This straight member is the inner rail of a toy helicopter's landing skid. Children also reuse it in other builds.

- Positions are measured from the centre of the first hole, along the rail.
- Snap pins of 4.8 mm join the legs at 0 and 64 mm, and the outer rail at 8 and 56 mm. Other builds need a pin place at every 8 mm between.
- Each pin place has a 4.85 to 4.9 mm hole and, on both faces, a recess 6.2 mm wide and 0.8 mm deep for collars and lips.
- Layers repeat every 8 mm along the pins, and parallel rails lie 8 mm apart.
- Worst load: a pin pulled with 20 N at mid-length, with the rail held at its end holes.
- Indoor use, in children's hands.
- 100,000 a year.

Nine pin places at 8 mm and a 20 N pull call for a light, stiff bar that a mould can repeat, so I choose injection-moulded ABS. The section is 7.8 mm along the holes and 7.4 mm across, which leaves 0.2 mm between layers and 0.6 mm between parallel rails. With round ends the length is 71.4 mm.

A solid bar would sink between the holes. Pockets from both faces leave a 1.2 mm web, side walls of about 1 mm and 1.2 mm round each hole. Holes and pockets are cored from both sides with 0.55 degrees of draft, so each hole is narrowest, 4.85 mm, in the middle.

The pull bends the rail by 20 x 64 / 4 = 320 N mm. At the middle hole the second moment is about 71 mm⁴, so the stress is 320 x 3.9 / 71, or 18 MPa, which ABS carries. The rim between counterbore and pocket is the thinnest place, at about 0.5 mm.

CAD program (CadQuery, mm):

```python
"""Beam 9."""

import cadquery as cq

PITCH = 8
HOLE = 4.85  # pin hole at its waist; the draft opens it to 4.9
CBORE, CBORE_DEEP = 6.2, 0.8  # its counterbore, on both faces
BEAM_T, BEAM_W = 7.8, 7.4  # beam section, along the holes and across them
DRAFT = 0.55
EDGE = 0.2  # rounding of a beam's edges
WEB = 1.2  # between the two pockets that core out a beam from hole to hole
POCKET_W, POCKET_BOSS, POCKET_R = 5.2, 7.25, 0.35


def pocket():
    """The waisted pocket between two holes of a beam."""
    return (
        cq.Sketch()
        .rect(PITCH - 2, POCKET_W)
        .push([(-PITCH / 2, 0), (PITCH / 2, 0)])
        .circle(POCKET_BOSS / 2, mode="s")
        .reset()
        .vertices()
        .fillet(POCKET_R)
        .reset()
    )


length = 8 * PITCH
holes = [(PITCH * k, 0) for k in range(9)]
pockets = [(PITCH * (k + 0.5), 0) for k in range(8)]

part = (
    cq.Workplane("XY")
    .pushPoints([(length / 2, 0)])
    .slot2D(length + BEAM_W, BEAM_W)
    .extrude(BEAM_T / 2, taper=DRAFT)
    .faces(">Z")
    .edges()
    .fillet(EDGE)
)
part = part.cut(
    cq.Workplane("XY", origin=(0, 0, WEB / 2))
    .pushPoints(pockets)
    .placeSketch(pocket())
    .extrude(BEAM_T / 2, taper=-DRAFT)
)
for width, z in ((HOLE, 0), (CBORE, BEAM_T / 2 - CBORE_DEEP)):
    part = part.cut(
        cq.Workplane("XY", origin=(0, 0, z))
        .pushPoints(holes)
        .circle(width / 2)
        .extrude(BEAM_T, taper=-DRAFT)
    )

result = part.mirror("XY", union=True)
```
